This inner ring of a separable tapered roller bearing, 100,000 a year, is 19 mm wide and presses on a 30 mm m6 shaft against a shoulder with a fillet up to R1.5. Measured from its back face, 16 roller axes meet the ring's axis at 67.86 mm, at 24.6°; each roller tapers 4.2° a side, ends 68.4 and 55.4 mm from that apex, has a spherical R55 large end, and bears on the ring from 56.2 to 67.1 mm. The ring must guide the large ends and, with the outer ring off, retain rollers that can lift 0.85 mm in a cage closed after assembly, whose 43.6 mm opening at 18.9 to 20.4 mm admits oil; the worst roller presses with 18 kN on the track and 2.7 kN endways, in oil at 100 °C.

The track must follow the rollers' inner side, so it lies at 24.6 − 4.2 = 20.4° to the axis. 100Cr6 at 60 HRC carries the contact load; the ring is forged, turned, hardened and ground.

A 54 mm rib takes the end thrust. Its face slopes at 21.8° and touches the R55 ends midway between undercut and lip. An R1 undercut, turned while soft, gives a round root and leaves 3.8 mm of rib. The sloping thrust passes 2.5 mm from the middle of this section: about 290 MPa in bending over one roller pitch, 9.6 mm there, before the notch effect.

The small rib stands 1.5 mm above the track, more than the 0.85 mm lift, and clears the seated rollers by 0.3 mm. It narrows from 41.2 mm at its lip to 40.2 mm at the face, which leads the rollers in and leaves about 1.6 mm for oil inside the cage. The bore's back corner is R2.2 to clear the shaft fillet, with an allowance for face grinding.

The model, in OpenSCAD:

```openscad
// Cone.

$fn = 96;

BORE = 30;  // 0/-0.012, fits a k6 or m6 shaft
WIDTH = 20.75;  // +0.2/0, with the cup seated
CONE_WIDTH = 19;
CUP_SMALL_D = 51.8;  // where the raceway meets the back face
CUP_ANGLE = 28.8;
BACK_R = 2.2;  // ISO 582 asks 1.5 to 2.3 on the ground rings, to clear fillets of R1.5 on shaft and housing
CORNER_R = 0.5;
ROLLER_L = 13;
TAPER = 4.2;  // half the included angle
REACH = 68.4;  // from the apex to the large end
END_R = 55;  // sphere of the large end
SMALL_FACE_D = 40.2;
SMALL_RIB_D = 41.2;  // the rib widens from the face to its lip, which leads the rollers in and then retains them
LARGE_RIB_D = 54;
LARGE_RIB_W = 4.9;
RIB_ANGLE = 21.8;  // of the large rib's face, so that the rollers touch it midway between its undercut and its lip
RIB_GAP = 0.3;  // between the rollers and the small rib
RELIEF_R = 0.5;  // round undercut at the small rib
RACE_LOW = 5;  // height at which the raceway ends, so that its wheel passes over the large rib
UNDERCUT_R = 1;  // round undercut at the large rib
UNDERCUT_Z = 4.8;  // height of its centre
APEX = WIDTH + CUP_SMALL_D / 2 / tan(CUP_ANGLE);
ROLLER_ANGLE = CUP_ANGLE - TAPER;
CONE_ANGLE = CUP_ANGLE - 2 * TAPER;

// Radius and height of a point so far along a ray, which falls outward from the apex or another start.
function ray(angle, along, start = [0, APEX]) =
    start + along * [sin(angle), -cos(angle)];

// The point at diameter d on a rib's face, which rises outward through the given point.
function on_rib(point, angle, d) =
    [d / 2, point[1] + (d / 2 - point[0]) * tan(angle)];

// Arc of radius r that rounds an outer corner, on a counterclockwise outline.
function fillet(before, corner, after, r, steps = $fn / 4) =
    let (
        u = (before - corner) / norm(before - corner),
        v = (after - corner) / norm(after - corner),
        half = acos(u * v) / 2,
        centre = corner + (u + v) / norm(u + v) * r / sin(half),
        start = atan2(u[0], -u[1]),
        sweep = 180 - 2 * half
    )
    [for (i = [0 : steps])
        let (a = start + sweep * i / steps)
        centre + r * [cos(a), sin(a)]];

RIB_TOUCH = ray(RIB_ANGLE, END_R, ray(ROLLER_ANGLE, REACH - END_R));
SMALL_FOOT = ray(CONE_ANGLE, (REACH - ROLLER_L - RIB_GAP) / cos(TAPER));
LARGE_LIP = [RIB_TOUCH[0] + (LARGE_RIB_W - RIB_TOUCH[1]) / tan(RIB_ANGLE), LARGE_RIB_W];
SMALL_LIP = on_rib(SMALL_FOOT, ROLLER_ANGLE, SMALL_RIB_D);
RACE_END = ray(CONE_ANGLE, (APEX - RACE_LOW) / cos(CONE_ANGLE));
UNDERCUT = [RACE_END[0] + UNDERCUT_R, UNDERCUT_Z];
RELIEF = ray(ROLLER_ANGLE, RELIEF_R, SMALL_FOOT);

bore_back = [BORE / 2, 0];
bore_front = [BORE / 2, CONE_WIDTH];
rib_back = [LARGE_RIB_D / 2, 0];
rib_front = [SMALL_FACE_D / 2, CONE_WIDTH];

module section() {
    difference() {
        polygon([
            each fillet(bore_front, bore_back, rib_back, BACK_R),
            each fillet(bore_back, rib_back, [LARGE_RIB_D / 2, LARGE_RIB_W], CORNER_R),
            [LARGE_RIB_D / 2, LARGE_RIB_W],
            LARGE_LIP,
            on_rib(LARGE_LIP, RIB_ANGLE, 2 * UNDERCUT[0]),
            [RACE_END[0], UNDERCUT_Z],
            RACE_END,
            SMALL_FOOT,
            SMALL_LIP,
            each fillet(SMALL_LIP, rib_front, bore_front, CORNER_R),
            each fillet(rib_front, bore_front, bore_back, CORNER_R),
        ]);
        translate(UNDERCUT) circle(UNDERCUT_R);
        translate(RELIEF) rotate(ROLLER_ANGLE) circle(RELIEF_R);
    }
}

module cone() {
    rotate_extrude() section();
}

cone();
```
